- Signal light cover at a robot's corner, where it shows to the side and ahead. Passing racks may knock it.
- It fills an opening 106 x 26 mm with R10 corners in a plastic cover 3 mm thick. The cover leans 3° inward as it rises and turns a corner of R50 there.
- The opening is cut square to a level line 65° to the left of straight ahead.
- Datum: the middle of the opening, on the cover's outer skin.
- It carries a circuit board, 54 x 19 x 1.6 mm, with two holes 42 mm apart for 2.2 mm tapping screws. The board's front face lies about 17 mm behind the datum, square to that line.
- Six amber LEDs, 2.4 W at most.
- It must sit flush outside and go in from behind.
- 800 a year.

The outer face has to continue a drafted, curved corner, which only a moulding gives at reasonable cost. Polycarbonate is clear enough for a lamp and tough enough for a corner that gets knocked.

The middle fills the opening flush with the skin. Its sides taper by 1°, so the lens enters from behind and also leaves its mould. Behind the cover it widens by 4 mm all round. This flange follows the cover's inner surface and is bonded to it. A knock from outside pulls on this bond, so the flange runs all the way round. Face and flange are both 2 mm thick, for even cooling.

Two 5 mm bosses grow from the back of the face and stop at the board, 42 mm apart. Tapered pilot holes take the board's screws. The space in front of the board lets the LEDs light about 80 mm of the window's length, half as much again as the board's. At each end a good 10 mm of the window curves back behind the board's front face and gets only stray light.

The model, in FreeCAD:

```python
"""Left lens, drawn in its place on the robot: x straight ahead, y left, z up, from the ground under the robot's middle.
The middle of the opening, on the cover's outer skin, lies at about (255, 256, 84)."""

import math
import FreeCAD as App
import Part
from FreeCAD import Vector

LENGTH = 750
WIDTH = 540
BUMPER_OUT = 9
SHELL_HALF, SHELL_R, SHELL_CORNER = WIDTH / 2 - BUMPER_OUT, LENGTH / 2 - BUMPER_OUT, 50
SHELL_Z = 66
CREASE_Z = 156
SHELL_WALL = 3
SHELL_DRAFT = 3
LIGHT_ANGLE, LIGHT_U, LIGHT_Z, LIGHT_SIZE, LIGHT_CORNER = 65, 123, 84, (106, 26), 10
LENS_WALL, LENS_LAP, LENS_BOSS_U, LENS_BOSS_D = 2, 4, 21, 5
LIGHT_BOARD_AT = 321.5
BOARD_T = 1.6
UP = Vector(0, 0, 1)


def tan(angle):
    return math.tan(math.radians(angle))


def polar(r, angle):
    return r * math.cos(math.radians(angle)), r * math.sin(math.radians(angle))


def half_plan(inset, back, z):
    """The body's outline seen from above, from x = back to the nose."""
    r, half, corner = SHELL_R - inset, SHELL_HALF - inset, SHELL_CORNER - inset
    # the rounded corners touch the sides and the nose arc
    y = half - corner
    x = math.sqrt((r - corner) ** 2 - y ** 2)
    angle = math.degrees(math.atan2(y, x))
    return Part.Wire([
        Part.makeLine(Vector(x, half, z), Vector(back, half, z)),
        Part.makeLine(Vector(back, half, z), Vector(back, -half, z)),
        Part.makeLine(Vector(back, -half, z), Vector(x, -half, z)),
        Part.makeCircle(corner, Vector(x, -y, z), UP, 270, 360 - angle),
        Part.makeCircle(r, Vector(0, 0, z), UP, -angle, angle),
        Part.makeCircle(corner, Vector(x, y, z), UP, angle, 90),
    ])


def flank(inset):
    """The drafted lower wall of a shell, as a solid."""
    below = 20
    bottom = half_plan(inset - below * tan(SHELL_DRAFT), -80, SHELL_Z - below)
    top = half_plan(inset + (CREASE_Z - SHELL_Z) * tan(SHELL_DRAFT), -80, CREASE_Z)
    return Part.makeLoft([bottom, top], True, True)


def light_plane():
    """Faces out of the corner; its origin lies behind the middle of the light."""
    out = Vector(*polar(1, LIGHT_ANGLE), 0)
    along = UP.cross(out)
    return App.Placement(along * -LIGHT_U + Vector(0, 0, LIGHT_Z), App.Rotation(along, UP, out))


def light_outline(grow, z):
    """The light's rounded outline, grown, at height z over its plane."""
    r = LIGHT_CORNER + grow
    x, y = LIGHT_SIZE[0] / 2 - LIGHT_CORNER, LIGHT_SIZE[1] / 2 - LIGHT_CORNER
    centres = [(x, y), (-x, y), (-x, -y), (x, -y)]
    arcs = [Part.makeCircle(r, Vector(cx, cy, z), UP, 90 * i, 90 * i + 90) for i, (cx, cy) in enumerate(centres)]
    edges = []
    for i, arc in enumerate(arcs):
        edges += [Part.makeLine(arcs[i - 1].Vertexes[-1].Point, arc.Vertexes[0].Point), arc]
    return Part.Wire(edges)


def light_slab(grow, taper=1):
    """The light's outline, grown, as a drafted prism through the corner."""
    start, depth = 305, 45
    slab = Part.makeLoft(
        [light_outline(grow, start), light_outline(grow - depth * tan(taper), start + depth)], True, True)
    return slab.transformed(light_plane().toMatrix())


def lens_room():
    """The hollow behind a lens."""
    room = light_slab(-LENS_WALL).common(flank(LENS_WALL))
    room = room.fuse(flank(SHELL_WALL + LENS_WALL)).removeSplitter()
    for u in (-LENS_BOSS_U, LENS_BOSS_U):
        boss = Part.makeCone(LENS_BOSS_D / 2, LENS_BOSS_D / 2 + 15 * tan(1), 15,
                             Vector(u, 0, LIGHT_BOARD_AT + BOARD_T))
        boss = boss.cut(Part.makeCone(0.95, 0.75, 20, Vector(u, 0, LIGHT_BOARD_AT)))
        room = room.cut(boss.transformed(light_plane().toMatrix()))
    return room


def lens_form():
    window = light_slab(-0.05).common(flank(0))
    lap = light_slab(LENS_LAP).common(flank(SHELL_WALL))
    return window.fuse(lap).removeSplitter()


result = lens_form().cut(lens_room()).removeSplitter()
Part.show(result)
```
